Air round the two live lugs of a separable cable joint must carry no stress at 16.2 kV to earth, and this part encloses it, with insulating rubber injected round it. From the joint's centre, the lugs enter from opposite ends on axes 12.7 mm apart, each with a spade 35.1 mm wide and 12.7 mm thick to 30 mm, a taper to 50 mm diameter at 38 mm and a barrel to 114 mm; the part must turn the spades upright and stop the lugs. Greased cable adapters, 54.2 mm across as moulded, reach in to 149 mm and are earthed from 249.5 mm outward, while across the cables two plug cones widen from 39.9 mm at 13.7 mm to 52.1 mm at 94.7 mm; the earthed rubber jacket is 83.2 mm inside, narrowing evenly from 46 mm out to 66 mm across at the centre, and the part enters through that bore; 3,000 a year are needed, and any mould cores must be solid.

A skin at the lugs' own voltage leaves no voltage across the air inside it. Carbon-filled EPDM conducts, grips the spades and bonds to the insulation.

Each slot is 0.5 mm a side tighter than the spade's edges, which keeps the shield live. Wedges narrowing to 13.3 mm turn the spade upright, and a funnel matching the lug's taper stops it.

The sleeves widen to 61 mm across, where the stress at their surface is 16.2 / (30.5 × ln(41.6 / 30.5)) = 1.7 kV/mm. They end at 168 mm, 19 mm over the adapter's tip and 81 mm short of its earthed section. All four ends have R2.2 noses, with crests at least 1.5 mm outside the greased bores, in bonded rubber.

The hub is 68 mm long and 50 mm across; its rounded corners pass the jacket's 83.2 mm bore with about 0.3 mm a side. Further in they foul the jacket: 36 mm from the centre it is 79.5 mm across, about 1.6 mm a side too tight. Its girth there is 250 mm against the hub's 232 mm, so the soft jacket need only be pressed out of round to let the hub by.

All bores narrow inward or run straight, so four solid cores draw out. The part is compression moulded, which leaves no gate stub, and buffed to remove flash that would concentrate the field.

The model, in build123d:

```python
"""Inner shield."""

from functools import cache
from build123d import *

CONE_TIP_R, CONE_FOOT_R, CONE_L = 39.9 / 2, 52.1 / 2, 81
SPADE_W = 35.1
SPADE_T = 12.7
CONTACT_PROUD = 1
FLANGE_R, FLANGE_T = 76.2 / 2, 16.5
FLANGE_Z = CONTACT_PROUD + CONE_L
PLUG_TOP = FLANGE_Z + FLANGE_T
ARM_END = 552.5 / 2
ARM_X = SPADE_T / 2
PORT_END = SPADE_T + PLUG_TOP
SHIELD_T = 3.8
BORE_R = 26.7
SHIELD_DRAFT = 0.8
SHIELD_END = 168
HUB_R = 25
HUB_END = 34
LIP_R = 2.2
LIP_T = 4.5
MOUTH_FLARE, MOUTH_L, SLOT_W, WEDGE_Y = 2, 5, SPADE_T + 0.6, 16
SOCKET_GRIP, GRIP = 0.6, 0.5  # rubber stretch a side
SOCKET_FLOOR, SOCKET_MOUTH = SPADE_T + CONTACT_PROUD, SPADE_T + FLANGE_Z
SPADE_L = 30
BARREL_Z = 38
LUG_END = 114
BARREL_R = 25


def outline(*corners, plane=Plane.XZ):
    """A closed outline through corners (u, v) or (u, v, radius)."""
    with BuildSketch(plane) as shape:
        with BuildLine():
            Polyline(*[corner[:2] for corner in corners], close=True)
        make_face()
        for u, v, radius in (corner for corner in corners if len(corner) == 3):
            fillet(shape.vertices().sort_by_distance((u, v))[0], radius)
    return shape.sketch


def on_arm(*corners):
    """A round body on the far cable arm, from corners (radius, y)."""
    with BuildPart() as body:
        revolve(outline(*corners, plane=Plane.ZY.rotated((0, 180, 0))), Axis.Y)
    return Pos(-ARM_X, 0) * body.part


def on_ports(*corners):
    """A round body through both ports, from the right half's corners (x, radius)."""
    left = [(-x, *rest) for x, *rest in reversed(corners)]
    with BuildPart() as body:
        revolve(outline(*left, *corners, plane=Plane.XZ.rotated((180, 0, 0))), Axis.X)
    return body.part


def both(half):
    """A feature of the far arm, and its twin on the near one."""
    return [half, Rot(0, 0, 180) * half]


def lip(outside, end):
    # Corners (radius, distance) of a live end: a round nose whose crest lies in bonded rubber, off the greased bore
    inside, root = outside - LIP_T, end - LIP_T
    return [(outside, end, LIP_R), (inside, end, LIP_R), (inside, root), (0, root)]


@cache
def shield_form():
    # The inner shield's outside: a hub round the spades, and a sleeve over each lug and adapter's nose
    r = BORE_R + SHIELD_T
    with BuildPart() as form:
        add(on_ports(*[(x, radius, *rounding) for radius, x, *rounding in lip(HUB_R, HUB_END)]))
        add(both(on_arm((0, 4), (HUB_R - 4, 4), (r - SHIELD_DRAFT, BARREL_Z + 4, 20), *lip(r, SHIELD_END))))
    return form.part


def sockets():
    # Both sockets: IEEE 386 figure 11 (elbow D)
    foot = CONE_FOOT_R - SOCKET_GRIP
    return on_ports((SOCKET_FLOOR, CONE_TIP_R - SOCKET_GRIP), (SOCKET_MOUTH, foot, 3), (SOCKET_MOUTH, FLANGE_R - GRIP),
                    (PORT_END, FLANGE_R - GRIP), (PORT_END, 0))


def cable_way():
    # An arm's bore: a bell mouth, a funnel that stops the lug, a wedge that turns its spade upright,
    # and a slot that presses on the spade's edges to keep the shield live
    edge, funnel = SPADE_W / 2 - GRIP, SPADE_W / 2 + 0.2
    with BuildPart() as way:
        add(on_arm((0, 0), (edge, 0), (edge, SPADE_L - 4), (funnel, SPADE_L), (BARREL_R + 0.2, BARREL_Z), (BORE_R - SHIELD_DRAFT, BARREL_Z + 4),
                   (BORE_R, LUG_END), (BORE_R, ARM_END - MOUTH_L), (BORE_R + MOUTH_FLARE, ARM_END), (0, ARM_END)))
        for side in (-1, 1):
            cheek = ((SLOT_W / 2, 0), (SLOT_W / 2, WEDGE_Y, 5), (funnel + 0.5, SPADE_L), (funnel + 0.5, 0))
            extrude(outline(*[(side * x - ARM_X, *rest) for x, *rest in cheek], plane=Plane.XY), SPADE_W, both=True, mode=Mode.SUBTRACT)
    return way.part


with BuildPart() as shield:
    add(shield_form())
    for room in (sockets(), *both(cable_way())):
        add(room, mode=Mode.SUBTRACT)

result = shield.part
```
